Behind a slot-shaped window in a cabinet's rear panel, a small plate frames the sockets of a circuit board. The window is 21 mm wide and 96 high, with round ends. Datum: the window's centre on the panel's inner face, seen from outside; x right, y up.

- M3 screws come through the panel at y = ±54.5.
- D-sub 9 socket, fitted from behind, centre y = -2; standard cut-out 20.5 x 11.4, long side upright, jack posts 25 apart.
- USB-B socket, shell 11 wide x 12 high, centre x = 0.9, y = -26.5; it passes through.
- Spare position at y = 37 for a 9.5 mm snap-in plug.
- The board's edge is 2 mm behind the panel. The board stands square to the panel, from x = 6.4 to 8 and from y = -94 to 36. A wall lip starts at x = 14 and the roof's edge at y = 61.
- The board takes the plugging forces; a cable may pull outward with 20 N.
- Indoors, 300 a year.

With 2 mm between panel and board, there is room for a flat plate and no folds. I use 1.5 mm DC01, laser-cut, tumbled and powder-coated; the coat brings it to about 1.7 mm.

At 27 x 121 mm it laps the window by 3 mm on each long side and stays 0.5 mm off both the wall lip and the roof's edge. An outward pull presses it against the panel all round, so it only has to bridge the 21 mm window.

The panel's screws need threads that a 1.5 mm sheet can't give, so M3 clinch nuts are pressed into 4.2 mm holes from the board's side. They stand 1.5 mm proud there, which takes them past the board's edge, but at 6.3 mm across they stay about 3 mm to the side of the board. The D-sub opening has 2 mm corners, and one upright 3.2 mm slot through its middle takes both jack posts. The USB opening is 11.8 x 12.8 mm, which leaves 0.4 mm round the shell for coating and for the board's position. A 9.5 mm hole takes the spare plug.

The part in OpenSCAD (millimetres):

```openscad
// Connector plate, seen from outside: x right, y up, origin at the window's centre.
// z = 0 is the face toward the board, which takes the clinch nuts; the face at z = 1.5 lies on the panel's inner face.
// Names in _Z are heights above the ground; PORT_Z is the window's centre.

$fn = 96;

SHEET = 1.5;
PORT_Z = 568;
PORT_WINDOW = [21, 96];
PORT_SCREWS = 109;
BLANK_Z = 605;
DSUB_Z = 566;
USB_Z = 541.5;
DSUB_SCREWS = 25;  // D-sub 9: screws 25 apart
CLINCH_HOLE = 4.2;  // Clinch nut M3

module rounded_rectangle(size, r) {
    offset(r = r)
        square([size[0] - 2 * r, size[1] - 2 * r], center = true);
}

module upright_slot(length, d) {
    hull()
        for (s = [1, -1])
            translate([0, s * length / 2])
                circle(d = d);
}

linear_extrude(SHEET)
    difference() {
        rounded_rectangle([PORT_WINDOW[0] + 6, PORT_SCREWS + 12], 2);
        translate([0, BLANK_Z - PORT_Z])
            circle(d = 9.5);
        translate([0, DSUB_Z - PORT_Z]) {
            rounded_rectangle([11.4, 20.5], 2);  // D-sub, shell size E, mounted from behind
            upright_slot(DSUB_SCREWS, 3.2);
        }
        translate([0.9, USB_Z - PORT_Z])
            square([11.8, 12.8], center = true);  // USB-B
        for (s = [1, -1])
            translate([0, s * PORT_SCREWS / 2])
                circle(d = CLINCH_HOLE);
    }
```
